On a crawler's suction hood, a hydraulic cylinder works the front flap through a rocker and a link. The link has two equal side plates, and this is one of them.

One end holds a cross tube, 19.05 outside, which turns on the flap's pin. The other end takes the cylinder's 16 mm pin, which stays fixed in the link. The two axes are 61.6 mm apart. Sideways, the rocker's plate ends 28.35 mm from the centre plane and the flap's arm begins at 35.6; the link plate moves between them.

The cylinder pushes with 7.4 kN and pulls with 5.05 kN. Over the whole swing the link carries at most that same force, shared by both plates. Both bores must line up across the pair. It is hosed down daily and gets no grease. 50 a year.

Between rocker and arm there are 7.25 mm, so 6.35 mm plate fits with about 0.45 on either side. Stainless 304 stands the hosing where paint would rub off.

The outline is two round ends joined by tangents, laser-cut: 16 mm radius round the pin, 14 round the tube. The tube's hole is 19.25, a slip fit for welding.

Pushing, each plate takes 3.7 kN. On the pin that is 3,700 / (16 × 6.35) = 36 MPa of bearing pressure. Pulling, it takes 2.5 kN. The narrowest section is beside the tube, (28 - 19.25) × 6.35 = 56 mm², or 45 MPa even without help from the weld.

Welding would pull two finished bores out of line. The 16 mm bores are therefore reamed together, through both plates, once the link is welded. Cut at 16, they would leave the reamer nothing. The laser therefore cuts them at 15, as the program draws them, which leaves 0.5 mm all round; once welded, both are bored in line to 15.7 and then reamed to 16.

CAD program (FreeCAD, mm):

```python
"""Link plate."""

import math

import FreeCAD as App
import Part
from FreeCAD import Vector

T6 = 6.35
EYE_PIN = 16
BORE_STOCK = 1  # on the diameter, for boring and reaming both plates in line once the link is welded
TILT_EYE = (-1373, 153)
FLAP_PIN = (-1409, 103)
HINGE_BOSS = 19.05


def lever(length, r0, r1):
    """Two round ends joined by their tangents."""
    lean = math.asin((r0 - r1) / length)
    dx, dz = math.sin(lean), math.cos(lean)
    a0 = Vector(r0 * dx, 0, r0 * dz)
    a1 = Vector(r0 * dx, 0, -r0 * dz)
    b0 = Vector(length + r1 * dx, 0, -r1 * dz)
    b1 = Vector(length + r1 * dx, 0, r1 * dz)
    a = Part.Arc(a0, Vector(-r0, 0, 0), a1)
    b = Part.Arc(b0, Vector(length + r1, 0, 0), b1)
    return Part.Face(Part.Wire([
        a.toShape(),
        Part.LineSegment(a1, b0).toShape(),
        b.toShape(),
        Part.LineSegment(b1, a0).toShape(),
    ]))


length = math.dist(FLAP_PIN, TILT_EYE)
bore = EYE_PIN - BORE_STOCK  # as the laser cuts it

plate = lever(length, 14, 16).translated(Vector(0, -T6 / 2, 0)).extrude(Vector(0, T6, 0))
for x, radius in ((0, HINGE_BOSS / 2 + 0.1), (length, bore / 2)):
    plate = plate.cut(Part.makeCylinder(radius, 2 * T6, Vector(x, -T6, 0), Vector(0, 1, 0)))

result = plate
Part.show(result)
```
